An obstacle camera looks out of the front mouth of a hollow wedge beneath a truck's sensor head. It must point forwards and 45° down. The datum is the front edge of the wedge's floor, on the centreline.

- Wedge floor: 2 mm sheet, rising forwards at 16° to the horizontal; 166 wide inside.
- Two 4.5 mm holes in it, 107 behind the front edge and 110 apart. Screws come from below.
- Above: a level plate, 30.6 over the upper front edge of the floor.
- Camera: 90 wide, 24 high, 16 deep, 90 g. Two M4 threads, 60 apart, in its back, and a lead from the middle between them.
- The floor must not cut off the camera's view.
- The angle has to survive vibration and needs no adjustment.
- Yearly quantity: 200.

The floor already slopes at 16°, so a flap bent up by another 29° stands at 45°. A camera on its underside then looks forwards and 45° down. The angle comes from one fold and can't work loose.

The bracket is 3 mm S235, laser cut, folded and powder coated. Its base lies on the wedge's floor, and the bend comes 2 mm past the floor's front edge, so the camera hangs in the open. The flap is 36 long. Its tip ends about 2.5 mm below the level plate, so a longer one would soon touch.

The two floor screws enter threads tapped in the base, since nobody can hold a nut inside the wedge. The flap has two 4.5 mm holes for the camera and a 16 mm hole for its lead. At 132 wide the bracket slides in between the wedge's sides with 17 mm to spare on each.

CAD program (CadQuery, mm):

```python
"""Camera bracket. Lies on the wedge's floor and dips the obstacle camera out of its mouth.
The origin lies in the floor's underside, 317.3 behind its front edge; x points back along the floor, and z up, square to it."""

from math import cos, radians, sin, tan
import cadquery as cq

SKIN_T = 2
POST_X = 515
POST_W = 50
GUSSET_X = 185
GUSSET_ANGLE = 16
GUSSET_L = (POST_X - POST_W / 2 - GUSSET_X) / cos(radians(GUSSET_ANGLE))
GUSSET_SCREWS = [(-210, y) for y in (-55, 55)]
CAMERA_DIP = 45
CAMERA_ARM = 20
CAMERA_T = 3
CAMERA_PITCH = 60
SMALL_WAY = 16
CLEAR = {3: 3.4, 4: 4.5, 5: 5.5, 6: 6.6, 8: 9, 10: 11, 12: 13.5, 16: 17.5}  # ISO 273, medium
SIDES = (-1, 1)

CAMERA_HOLES = [(s * CAMERA_PITCH / 2, 0) for s in SIDES]
CAMERA_SLOPE = radians(90 - CAMERA_DIP - GUSSET_ANGLE)
CAMERA_KNEE = (-GUSSET_L - 2, SKIN_T)  # x, z


def on_arm(along, up=0):
    """The x and z of a place along the sloping arm from the knee, and up square to it."""
    return (
        CAMERA_KNEE[0] - along * cos(CAMERA_SLOPE) + up * sin(CAMERA_SLOPE),
        CAMERA_KNEE[1] + along * sin(CAMERA_SLOPE) + up * cos(CAMERA_SLOPE),
    )


camera_x, camera_z = on_arm(CAMERA_ARM)
CAMERA_ON_BRACKET = cq.Plane(
    origin=(camera_x, 0, camera_z),
    xDir=(0, 1, 0),
    normal=(-sin(CAMERA_SLOPE), 0, -cos(CAMERA_SLOPE)),
)

tip, knee = CAMERA_ARM + 16, CAMERA_KNEE
inner_knee = (knee[0] + CAMERA_T * tan(CAMERA_SLOPE / 2), knee[1] + CAMERA_T)
back = GUSSET_SCREWS[0][0] + 12

bracket = (
    cq.Workplane("XZ")
    .polyline([on_arm(tip), knee, (back, knee[1]), (back, inner_knee[1]), inner_knee, on_arm(tip, CAMERA_T)])
    .close()
    .extrude(66, both=True)
)
# the bend, with inside radius CAMERA_T
bracket = (
    bracket.edges("|Y")
    .edges(cq.selectors.NearestToPointSelector((knee[0], 0, knee[1])))
    .fillet(2 * CAMERA_T)
)
bracket = (
    bracket.edges("|Y")
    .edges(cq.selectors.NearestToPointSelector((inner_knee[0], 0, inner_knee[1])))
    .fillet(CAMERA_T)
)

bracket = (
    bracket.copyWorkplane(cq.Workplane("XY", origin=(0, 0, SKIN_T + CAMERA_T)))
    .pushPoints(GUSSET_SCREWS)
    .hole(4)
)
for spots, d in ((CAMERA_HOLES, CLEAR[4]), ([(0, 0)], SMALL_WAY)):
    bracket = (
        bracket.copyWorkplane(cq.Workplane(CAMERA_ON_BRACKET))
        .pushPoints(spots)
        .hole(d, CAMERA_T + 1)
    )

result = bracket
```
